We need one beam to serve at three places in a robot's frame, 120 a year. It joins two side members whose 4 mm webs stand 442 mm apart inside. Take its axis as datum, with the middle of the span as zero.

At both axles, a wheel that scrubs sideways puts up to 680 N m of bending into one end. At the third place two 8 mm plates grip the beam, 21 mm either side of the middle. They bring a lift actuator's 12 kN: 10.9 kN down and 5.1 kN along the robot, with 1,300 N m of twist about the axis. The plates are slid on from one end.

Cables run 40 mm above the axis and battery leads 41 mm below it. The place is wet and muddy.

The third place decides, because it bends the beam both ways and twists it. That calls for a closed section with flats that the plates can grip, so I take square tube, 60 x 60 x 4 in S355, with a section modulus of about 14.9 cm³.

- Bending, with the ends taken as free: half of each force at 200 mm gives 1,090 and 510 N m, together at most 107 MPa at a corner.
- Twist: 650 N m to each end gives about 26 MPa of shear.
- At the axles: 680 N m gives 46 MPa.

That leaves a factor of about 3 on yield, and one section does for all three places. The top lies 30 mm above the axis, 10 mm under the cables. The tube is sawn square to 442 mm, has no holes, and is powder coated after it is welded in. Its wall matches the webs it is welded to.

The model, in build123d:

```python
"""Cross beam."""

from build123d import *

FRAME_W = 450
FRAME_T = 4
BEAM = 60
BEAM_WALL = 4
BEAM_R = 6
BEAM_L = FRAME_W - 2 * FRAME_T
width = BEAM
height = BEAM
wall = BEAM_WALL
radius = BEAM_R
length = BEAM_L

with BuildPart() as tube:
    with BuildSketch(Plane.YZ):
        RectangleRounded(width, height, radius)
        if radius > wall:
            RectangleRounded(width - 2 * wall, height - 2 * wall, radius - wall, mode=Mode.SUBTRACT)
        else:
            Rectangle(width - 2 * wall, height - 2 * wall, mode=Mode.SUBTRACT)
    extrude(amount=length / 2, both=True)

result = tube.part
```
